A welder grips this part to lead a robot arm by hand, and the torch's mount hangs on its far end. The arm offers a 31.5 mm recess, 6.2 mm deep, and on a 50 mm circle four M6 threads at 45° and a 6 mm pin hole at 0°; the mount has a 35.94 mm spigot 3 mm high, four M5 screws on a 60 mm circle at 67°, 113°, 247° and 293°, and a 6 mm pin hole 28 mm from the axis at 0°. Two push buttons with M12 × 0.75 threads, 20 mm deep behind their seats, face 90° within reach of one thumb, and an M8 panel socket faces 180°; their leads are plugged together inside. Load is up to 54 N m, in spatter and dust; 4,000 a year.

Four M6 heads on a 50 mm circle need 61 mm across their counterbores, and a wall outside them makes 74 mm, still a diameter that a hand closes round. The length of 62 mm holds two buttons 20 mm apart and leaves room for their plugs.

The leads need a cavity, so a 36 mm bore runs in from the far end to a 10 mm floor. It also centres the mount's spigot. The buttons end 16 mm from the axis, just inside it. The M6 screws go down 11 mm counterbores to a seat 8.5 mm above the arm's face, so short M6 × 16 screws do.

The spigot is 31.42 mm. Its 0.08 mm of play lets it enter together with the 6 mm pin, which then sets the angle. Buttons and socket sit on 16 mm spot faces, because their seals need a flat.

I turn it from 6061-T6, drill and tap it, and anodise it black.

CAD program (FreeCAD, mm):

```python
"""Puck."""

import math
import FreeCAD as App
import Part
from FreeCAD import Vector

LEAD_IN = 0.5
PITCH = {3: 0.5, 4: 0.7, 5: 0.8, 6: 1, 8: 1.25, 10: 1.5}
CLEAR = {3: 3.4, 4: 4.5, 5: 5.5, 6: 6.6, 8: 8.5, 10: 11}
TOOL_RECESS = 31.5
TOOL_CIRCLE = 50
TOOL_PIN = 6
SOCKET_FLAT = 1
SOCKET_THREAD = 8
PUCK_D, PUCK_LONG, PUCK_SOCKET_AT = 74, 62, 24
PUCK_BORE = 36
PUCK_FLOOR = 10
PUCK_SEAT = 8.5
PUCK_SPIGOT = TOOL_RECESS - 0.08  # with this play, spigot and pin enter the ISO 9409-1 face together
BUTTON_ANGLE = 90
BUTTONS_AT = (21, 41)
BUTTON_D = 12
DISC_CIRCLE = 60
DISC_ANGLES = (67, 113, 247, 293)
DISC_PIN_AT = 28
DOWEL_DEEP = 7
DOWN = Vector(0, 0, -1)
UP = Vector(0, 0, 1)


def broken(points):
    """A closed outline in which a corner (r, z, c) is chamfered by c."""
    out = []
    for k, p in enumerate(points):
        if len(p) == 2 or not p[2]:
            out.append(p[:2])
            continue
        for q in (points[k - 1], points[(k + 1) % len(points)]):
            part = p[2] / math.dist(p[:2], q[:2])
            out.append((p[0] + (q[0] - p[0]) * part, p[1] + (q[1] - p[1]) * part))
    return out


def outline(points):
    corners = [Vector(r, 0, z) for r, z in broken(points)]
    return Part.Face(Part.makePolygon(corners + corners[:1]))


def around(r, angles, z=0):
    return [Vector(r * math.cos(math.radians(a)), r * math.sin(math.radians(a)), z) for a in angles]


def spaced(count, start=0):
    return [start + 360 * k / count for k in range(count)]


def hole(d, depth, at, direction=DOWN):
    return Part.makeCylinder(d / 2, depth, at, direction)


def blind_thread(d, depth, at):
    return [hole(d, depth, at), hole(round(d - PITCH[d], 1), depth + 3 * PITCH[d], at)]


PUCK_PROFILE = [(0, -4), (PUCK_SPIGOT / 2, -4, LEAD_IN), (PUCK_SPIGOT / 2, 0), (PUCK_D / 2, 0, 2), (PUCK_D / 2, PUCK_LONG, 1), (PUCK_BORE / 2, PUCK_LONG, LEAD_IN), (PUCK_BORE / 2, PUCK_FLOOR), (0, PUCK_FLOOR)]

part = outline(PUCK_PROFILE).revolve(Vector(0, 0, 0), UP, 360)

cuts = []
for at in around(TOOL_CIRCLE / 2, spaced(4, 45), PUCK_LONG):
    cuts.append(hole(CLEAR[6], PUCK_LONG, at))
    cuts.append(hole(11, PUCK_LONG - PUCK_SEAT, at))
cuts.append(hole(TOOL_PIN, DOWEL_DEEP, Vector(TOOL_CIRCLE / 2, 0, 0), UP))
cuts.append(hole(TOOL_PIN, DOWEL_DEEP, Vector(DISC_PIN_AT, 0, PUCK_LONG)))
for at in around(DISC_CIRCLE / 2, DISC_ANGLES, PUCK_LONG):
    cuts += blind_thread(5, 11, at)
for angle, z, d in [(180, PUCK_SOCKET_AT, SOCKET_THREAD), *[(BUTTON_ANGLE, z, BUTTON_D) for z in BUTTONS_AT]]:
    at = around(PUCK_D / 2 - SOCKET_FLAT, [angle], z)[0]
    outward = Vector(at.x, at.y, 0)
    cuts.append(Part.makeCylinder(8, 3, at, outward))
    cuts.append(hole(d, PUCK_D / 2 - 10, at, -outward))

for tool in cuts:
    part = part.cut(tool)

result = part.removeSplitter()
Part.show(result)
```
